A servo motor's rear bearing needs a carrier that also holds the brake. The motor works from -30 °C up to its own running heat.

The aluminium housing has a 166 mm bore that ends on a ledge, where it narrows to 160 mm. That ledge is the datum. The rear bearing, a steel 6206 (30 x 62 x 16), begins level with it and must float lengthwise; behind it goes a wave washer that needs 2 mm. The brake's face lies 22 mm behind the ledge. It takes three M6 screws on a 108 mm circle, at 60°, 180° and 300° from the socket side, and holds 54 N m. Its 40 mm hub turns inside the carrier.

Thin leads pass from front to rear on the socket side, outside the 124 mm brake. In the housing's wall, 90° clockwise from the sockets (seen from the rear) and 11 mm behind the ledge, is a radial 8 mm dowel. Three motors a robot, 600 a year.

The bearing has to slide in its seat at -30 °C, where aluminium closes on the steel ring by 0.037 mm across 62. I bore the seat to 62.06 mm, so about 0.02 mm is still free. When warm the ring is looser and might creep, so a groove 4 mm wide and 2.6 mm deep in the seat takes a lightly squeezed O-ring.

The disc is 6061-T6, like the housing, so the fit in the 166 mm bore stays the same at any temperature; it is 0.04 mm oversize and shrunk in. It is turned from bar, with rim and seat in one chucking so that they run true to each other.

It is 22 mm thick to meet the brake. The seat is 18 mm deep, for bearing and washer, on a 4 mm floor with a 48 mm opening round the hub. A radial 8.2 mm hole takes the dowel: 54 N m at 83 mm is only 650 N. A 9 mm hole outside the brake passes the leads.

The part in OpenSCAD (millimetres):

```openscad
// Main motor shield. z = 0 is the motor's front mounting face, so the housing's ledge lies at z = 200; +z is to the rear, and the sockets are on the +x side.

$fn = 192;
eps = 0.01;

PITCH = 1;  // of M6
PRESS = 0.02;
FLOATING = 0.01;
COLD_SHRINK = 12e-6 * 50;  // what aluminium shrinks more than steel, from +20 to -30 C

// 6206 bearing
bearing_d = 30;
bearing_outer = 62;
bearing_wide = 16;

stator_r = 80;
shield = 200;
brake_r = 62;
tie = 6;
BORE_STEP = 3;
WAVE_ROOM = 2;
GROOVE_WIDE = 4;
LIGHT_GROOVE = 2.6;
DOWEL_D = 8;
lead_hole_d = 9;
edge = 0.5;

// The radius of a seat in aluminium in which a steel ring of this diameter still floats at -30 C.
function cold_seat(outer) = round((outer / 2 * (1 + COLD_SHRINK) + FLOATING) * 100) / 100;

seat = cold_seat(bearing_outer);
floor_z = shield + bearing_wide + WAVE_ROOM;
way = (bearing_d + bearing_outer) / 4 + 1;
rim = stator_r + BORE_STEP + PRESS;
top = shield + bearing_wide + 6;

// The rear bearing floats in it, ahead of a wave washer, so that the cold housing can shrink.
module shield_profile() {
    polygon([
        [seat + edge, shield], [rim - edge, shield], [rim, shield + edge],
        [rim, top - edge], [rim - edge, top], [way, top],
        [way, floor_z], [seat, floor_z], [seat, shield + edge]
    ]);
}

// A lightly squeezed O-ring keeps an outer ring from creeping in its warm seat.
module creep_groove() {
    translate([seat - 1, shield + (bearing_wide - GROOVE_WIDE) / 2])
        square([1 + LIGHT_GROOVE, GROOVE_WIDE]);
}

// A blind tapped hole down from z = 0, with the drill that goes ahead of the tap.
module tapped_hole(d, deep, pitch) {
    translate([0, 0, -deep])
        cylinder(d = d, h = deep + eps);
    translate([0, 0, -deep - 2 * pitch])
        cylinder(d = d - pitch, h = deep + 2 * pitch);
}

module brake_holes() {
    for (k = [0:2])
        rotate([0, 0, 60 + k * 120])
            translate([brake_r - 8, 0, top])
                tapped_hole(tie, 2 * tie + 2, PITCH);
}

module leads_hole() {
    translate([(brake_r + stator_r + BORE_STEP) / 2, 0, shield - 0.5])
        cylinder(d = lead_hole_d, h = top - shield + 1);
}

module shield_dowel_hole() {
    translate([0, -stator_r - BORE_STEP - 1, (shield + top) / 2])
        rotate([-90, 0, 0])
            cylinder(d = DOWEL_D + 0.2, h = 11 + 1);
}

module motor_shield() {
    difference() {
        rotate_extrude()
            difference() {
                shield_profile();
                creep_groove();
            }
        brake_holes();
        leads_hole();
        shield_dowel_hole();
    }
}

motor_shield();
```
